This removable wall closes the left side of a cabinet with 230 V equipment, where cables run 35 mm inside its plane and a person may push on it with 100 N. Forward from the cabinet's middle and up from the floor, M6 threads lie at -295, 0 and 295 mm (127 high), -250, 0 and 250 mm (807 high), 318 mm (619 high) and -322 mm (319 and 619 high). The frame supports it round an opening 614 mm wide and 654 mm high; the front skin's folded edge is at 324 mm, the rear skin's inner face at -337 mm, the frame's underside at 112 mm and the table top's underside at 826 mm. It must be earthed, by a lead whose M4 lug lies inside it at -200 mm (280 high); 20 a year.

The push must not reach the cables. Treated as a plate resting on the frame, 2 mm steel gives at most 0.0122 x 100 x 614² / 151,000 = 3 mm, far short of the 35 mm there.

So it is a flat sheet of 2 mm DC01, 655.5 x 713 mm, laser cut. An M4 earth stud is welded on inside, where the lead's lug lies, before powder coating; its thread and the spot round it are masked, since the coat would insulate the lug. No folds are needed, since the frame stiffens all four edges.

It stops 0.5 mm from the front skin's fold, 1 mm under the table top and 5 mm short of the rear skin. Nine 7 mm holes let M6 screws follow the welded frame.

The front screw is only 5.5 mm from the edge, leaving 2 mm of metal beside its hole. That is acceptable for a cover, but not for lifting the cabinet.

The part in CadQuery (millimetres):

```python
"""Left panel, drawn lying flat: x forward from the cabinet's middle, y up from the floor, z outward from the frame. The earth stud is not drawn."""

import cadquery as cq

TUBE = 30
TUBE_R = 5
SKIN, SEAM = 2, 1
CORNER = 322  # middle of the frame's tubes
FACE = CORNER + TUBE / 2
CAB_BOTTOM, CAB_TOP = 112, 826
LOW_RAIL = CAB_BOTTOM + TUBE / 2
TOP_SCREW = 807
POST_RETURN = 15
SIDE_LOW_SCREWS, SIDE_TOP_SCREWS, UPRIGHT_SCREWS, SIDE_FRONT_SCREW = (-295, 0, 295), (-250, 0, 250), (319, 619), 318


def panel(x0, x1, y0, y1, screws, t=SKIN, r=1):
    return (
        cq.Workplane("XY")
        .box(x1 - x0, y1 - y0, t, centered=(True, True, False))
        .edges("|Z")
        .fillet(r)
        .translate(((x0 + x1) / 2, (y0 + y1) / 2, 0))
        .faces(">Z")
        .workplane(origin=(0, 0, 0))
        .pushPoints(screws)
        .hole(7)
    )


SKIN_TOP = CAB_TOP - SEAM
SIDE_SCREWS = [(x, LOW_RAIL) for x in SIDE_LOW_SCREWS] + [(x, TOP_SCREW) for x in SIDE_TOP_SCREWS] + [(-SIDE_FRONT_SCREW, UPRIGHT_SCREWS[1])] + [(CORNER, z) for z in UPRIGHT_SCREWS]
SIDE_FRONT, SIDE_REAR = FACE + SKIN - POST_RETURN - 0.5, FACE - TUBE_R


def mirrored(points, side=-1):
    return [(side * x, y) for x, y in points]


result = panel(-SIDE_REAR, SIDE_FRONT, CAB_BOTTOM, SKIN_TOP, mirrored(SIDE_SCREWS))
```
